- The last and fastest arbor of a dial indicator: it carries the main hand and makes 12 turns over the stroke.
- Heights are from the front face of the rear jewel. The front jewel's rear face is at 2.6. Both have 0.70 holes and are 0.6 thick.
- Driven by a 26-tooth wheel at 5.1 mm centre distance; drives a 40-tooth wheel at 7.2 mm. Both are module 0.3, 20 degrees, shift -0.5, with rims from 0.4 to 1.0. Step-up from the first is 26:8.
- Another wheel, 9.0 mm across on an arbor 5.5 mm away, turns from 1.4 to 2.0; its rim comes within 1.0 mm of this arbor's axis.
- Passes a 1.8 mm hole in a dial, from 3.6 to 4.4.
- The hand's hub has a 1:50 tapered bore, 0.668 mm at its rear end, and fills 4.7 to 6.5. It is pushed on with about 15 N.
- Worst torque: 1.7 N mm, when the hand is stopped suddenly.
- 10,000 a year.

Both wheels mesh at the same height, so one set of eight leaves serves them, from 0.2 to 1.2 mm above the datum: 0.2 mm beyond the rims each side. A shift of +0.5 nearly removes the undercut and suits the wheels' -0.5, so both centre distances stay standard.

The 0.69 mm front pivot simply carries on through the jewel to 3.6 mm. From there a 1:50 taper runs to 6.3 mm, ending at 0.636 mm, just inside the hub's front face. So the hand wedges on without a screw. At the hub's rear end the sudden stop gives 1.7 / (π × 0.668³ / 16) = 29 MPa in torsion.

The 15 N push is taken by the 1.22 mm rear shoulder on its jewel, about 19 MPa.

It is turned and hobbed in 420 stainless and hardened; pivots and taper are then ground, so that the hand runs true.

CAD program (FreeCAD, mm):

```python
"""Centre pinion. z = 0 lies 4.2 mm behind the front face of the rear jewel."""

import math

import FreeCAD as App
import Part
from FreeCAD import Vector

PRESS = 0.02


def toward(radius, angle):
    return radius * math.cos(math.radians(angle)), radius * math.sin(math.radians(angle))


LONG_Z = 10.1
HUB_HEAD = 0.4
TAPER = 1 / 50
MODULE, PRESSURE_ANGLE, SHIFT, BACKLASH = 0.3, 20, 0.5, 0.015
LEAVES = 8
PINION_D = 3.24
SHEET = 1
PLATE_Z = 6.8
BRIDGE_Z = 3.2
JEWEL_BORE = 0.7
PLATE_TOP = PLATE_Z + SHEET
BRIDGE_TOP = BRIDGE_Z + SHEET
WHEEL_BORE = 1.2
PIVOT_D, PIVOT_L, SHAKE, SEAT_D, COLLAR_D = JEWEL_BORE - 0.01, 0.8, 0.05, WHEEL_BORE + PRESS, 1.9


def taper_d(z):
    return PIVOT_D - TAPER * (z - PLATE_TOP)


def steps(floor, roof, body, end=None):
    """An arbor between two jewels, as (diameter, from, to). body lists (diameter, from) above the first length."""
    marks = [(PIVOT_D, floor + SHAKE - PIVOT_L), *[(d, floor + SHAKE if z is None else z) for d, z in body], (PIVOT_D, roof - SHAKE)]
    tops = [z for _, z in marks[1:]] + [end or roof - SHAKE + PIVOT_L]
    return [(d, z, top) for (d, z), top in zip(marks, tops)]


CENTRE_PINION = steps(BRIDGE_TOP, PLATE_Z, [(SEAT_D, None), (PINION_D, 4.4), (SEAT_D, 5.4)], PLATE_TOP)
CENTRE_TIP = LONG_Z + HUB_HEAD


def cut_tooth_gaps(blank, teeth, shift, z, height):
    """Cut the involute gaps that the hob leaves, with a tooth on +x."""
    alpha = math.radians(PRESSURE_ANGLE)
    pitch = MODULE * teeth / 2
    base, root, tip = pitch * math.cos(alpha), pitch + MODULE * (shift - 1.25), pitch + MODULE * (shift + 1)

    def flank(radius, side):
        lean = math.acos(min(1, base / radius))
        half_tooth = (math.pi / 2 + 2 * shift * math.tan(alpha) - BACKLASH / MODULE) / teeth + math.tan(alpha) - alpha - math.tan(lean) + lean
        x, y = toward(radius, side * (180 / teeth - math.degrees(half_tooth)))
        return Vector(x, y, z)

    def involute(part, side):
        return flank(base + (tip - base) * part, side)

    outside = Vector(tip + MODULE, 0, z)
    edges = [
        Part.LineSegment(flank(root, 1), involute(0, 1)),
        Part.Arc(involute(0, 1), involute(0.1, 1), involute(0.3, 1)),
        Part.Arc(involute(0.3, 1), involute(0.6, 1), involute(1, 1)),
        Part.LineSegment(involute(1, 1), outside),
        Part.LineSegment(outside, involute(1, -1)),
        Part.Arc(involute(1, -1), involute(0.6, -1), involute(0.3, -1)),
        Part.Arc(involute(0.3, -1), involute(0.1, -1), involute(0, -1)),
        Part.LineSegment(involute(0, -1), flank(root, -1)),
        Part.LineSegment(flank(root, -1), flank(root, 1)),
    ]
    gap = Part.Face(Part.Wire([edge.toShape() for edge in edges])).extrude(Vector(0, 0, height))
    for i in range(teeth):
        blank = blank.cut(gap.rotated(Vector(0, 0, 0), Vector(0, 0, 1), (i + 0.5) * 360 / teeth))
    return blank


lengths = []
for d, start, end in CENTRE_PINION:
    length = Part.makeCylinder(d / 2, end - start, Vector(0, 0, start))
    if d > COLLAR_D:
        length = cut_tooth_gaps(length, LEAVES, SHIFT, start, end - start)
    lengths.append(length)

cone = Part.makeCone(PIVOT_D / 2, taper_d(CENTRE_TIP) / 2, CENTRE_TIP - PLATE_TOP, Vector(0, 0, PLATE_TOP))
result = cone.multiFuse(lengths).removeSplitter()
Part.show(result)
```
